What keeps the picture upright when the robot rolls is gravity alone, and this part supplies it. It bolts to the back of a round cradle that turns on a level axis. Measure from that axis and backward from the cradle's back face.

Two M2 × 20 screws pass through it from behind, on a 14.5 mm radius, 35° either side of the bottom. They need 7 mm beyond it for the cradle and the camera's threads. Their heads are 2 mm high.

It must swing a full turn in the space between a fixed hub of 10 mm radius and posts that begin at 21.4 mm radius. Fixed arms lie 16.5 mm behind the cradle. The slip ring drags with 0.5 mN m, and the camera should settle within 10° of level. Dry inside; five a year.

Settling within 10° against 0.5 mN m takes at least 0.5/sin 10° = 2.9 mN m of righting moment, before any bearing drag. The space is tight, so density matters: brass is about three times as heavy as aluminium and mills easily.

The shape follows the gap. It is an arc 9.5 mm wide on a 15.75 mm radius, which clears the hub by 1 mm and the posts by 0.9 mm. It spans 35° either side of the bottom between the centres of its round ends. A longer arc would add metal higher up, where it rights less.

A thickness of 13 mm leaves the screws their 7 mm and keeps their heads 1.5 mm off the arms. The piece weighs 27 g with its centre 14.3 mm below the axis, so it rights with 0.027 × 9.81 × 14.3 = 3.8 mN m at most. Slip-ring drag then holds it no more than 8° off. Two 2.4 mm holes take the screws.

CAD program (OpenSCAD, mm):

```openscad
// Pendulum weight.

$fn = 96;

eps = 0.01;

CAMERA_SCREW_R = 14.5;
WEIGHT_R = 15.75;  // rights the camera with 3.8 mN m, over seven times the slip ring's drag
WEIGHT_W = 9.5;
WEIGHT_T = 13;
WEIGHT_SPAN = 35;
CLEAR_2 = 2.4;

function polar(r, angle) = [r * cos(angle), r * sin(angle)];

// Points from angle a up to, but not including, angle b
function arc(r, a, b, centre = [0, 0], n = $fn / 2) =
    [for (i = [0 : n - 1]) centre + polar(r, a + (b - a) * i / n)];

CAMERA_SCREWS = [for (a = [235, 305]) polar(CAMERA_SCREW_R, a)];

module slot_arc(r, w, start, end) {
    polygon(concat(
        arc(r + w / 2, start, end),
        arc(w / 2, end, end + 180, polar(r, end)),
        arc(r - w / 2, end, start),
        arc(w / 2, start + 180, start + 360, polar(r, start))
    ));
}

module weight() {
    difference() {
        linear_extrude(WEIGHT_T)
            slot_arc(WEIGHT_R, WEIGHT_W, 270 - WEIGHT_SPAN, 270 + WEIGHT_SPAN);
        for (p = CAMERA_SCREWS)
            translate([p[0], p[1], -eps])
                cylinder(d = CLEAR_2, h = WEIGHT_T + 2 * eps);
    }
}

weight();
```
